- Lets one finger of a robot hand swivel by about 24° on the hand's knuckle plate.
- The plate is 10 mm thick. A cross roller bearing, 20 × 31 × 5 mm, sits in its underside, flush; above it the plate has a 27 mm hole.
- On top stands the finger's base, 22 mm wide, with two M3 threads 12 mm apart across that width and a 3 mm dowel hole 6 mm off the axis, square to them. It must just clear the plate.
- Underneath, a lever with a hub 24 mm across turns the finger. It has the same hole pattern, and its screws pass up into the finger.
- The finger tilts the pivot with up to 4.8 N m, in the plane of the two screws. The lever turns it with up to 3.4 N m, at the end of the swing.
- Dry, handled often. Make one a year.

The pivot has to fill the bearing's bore, hold its inner ring and lift the finger clear, all within the plate's thickness. A small stepped disc does this, turned from 303 stainless, which needs no coating on its fits.

The journal is 19.99 mm and slides into the bearing. Above it a 24 mm flange rests on the inner ring and runs free in the 27 mm hole. The journal ends 0.2 mm short of the ring's lower face. When the two screws pull lever and finger together, they therefore clamp the ring and not the journal. The flange's top stands 0.2 mm above the plate, so the finger doesn't rub.

Two 3.4 mm holes let the screws through. Tilting about the edge of the finger's base loads one of them with about 4.8 / 0.017 = 280 N, easy for M3. A reamed 3 mm hole takes a dowel through all three pieces. At 6 mm from the axis it carries 3.4 / 0.006 = 570 N, or 80 MPa.

CAD program (CadQuery, mm):

```python
"""Ring pivot."""

import cadquery as cq

GRIP = 0.01  # comes off the journal, so that it slides into the bearing
EDGE = 0.3  # edge of a bearing or a small part, and the break of a panel's cut edges
CLEAR = {1.6: 1.8, 2: 2.4, 2.5: 2.9, 3: 3.4, 4: 4.5, 5: 5.5, 6: 6.6, 8: 9}
RING_GAP = 0.2  # under a bearing ring, so that it clamps the bearing
KNUCKLE_T = 10
AXLE = 3
PIVOT_ROLLER = (20, 31, 5)
PIVOT_D = 24
PIVOT_GAP = 0.2
PIVOT_SCREW_X = 6
PIVOT_PIN_Y = 6
BOTH = (-1, 1)

PIVOT_H = KNUCKLE_T + PIVOT_GAP


def make_ring_pivot():
    """Under the ring finger. Two screws from the lever into the finger's base clamp the bearing's inner ring against its flange; z = 0 lies under that ring."""
    journal, width = PIVOT_ROLLER[0] - GRIP, PIVOT_ROLLER[2]
    flange = (
        cq.Workplane("XY", origin=(0, 0, width))
        .circle(PIVOT_D / 2)
        .extrude(PIVOT_H - width)
        .edges("%CIRCLE")
        .chamfer(EDGE)
    )
    return (
        cq.Workplane("XY", origin=(0, 0, RING_GAP))
        .circle(journal / 2)
        .extrude(width - RING_GAP)
        .faces("<Z")
        .edges()
        .chamfer(EDGE)
        .union(flange)
        .faces(">Z")
        .workplane(origin=(0, 0, PIVOT_H))
        .pushPoints([(side * PIVOT_SCREW_X, 0) for side in BOTH])
        .hole(CLEAR[3])
        .faces(">Z")
        .workplane(origin=(0, 0, PIVOT_H))
        .pushPoints([(0, PIVOT_PIN_Y)])
        .hole(AXLE)
    )


result = make_ring_pivot()
```
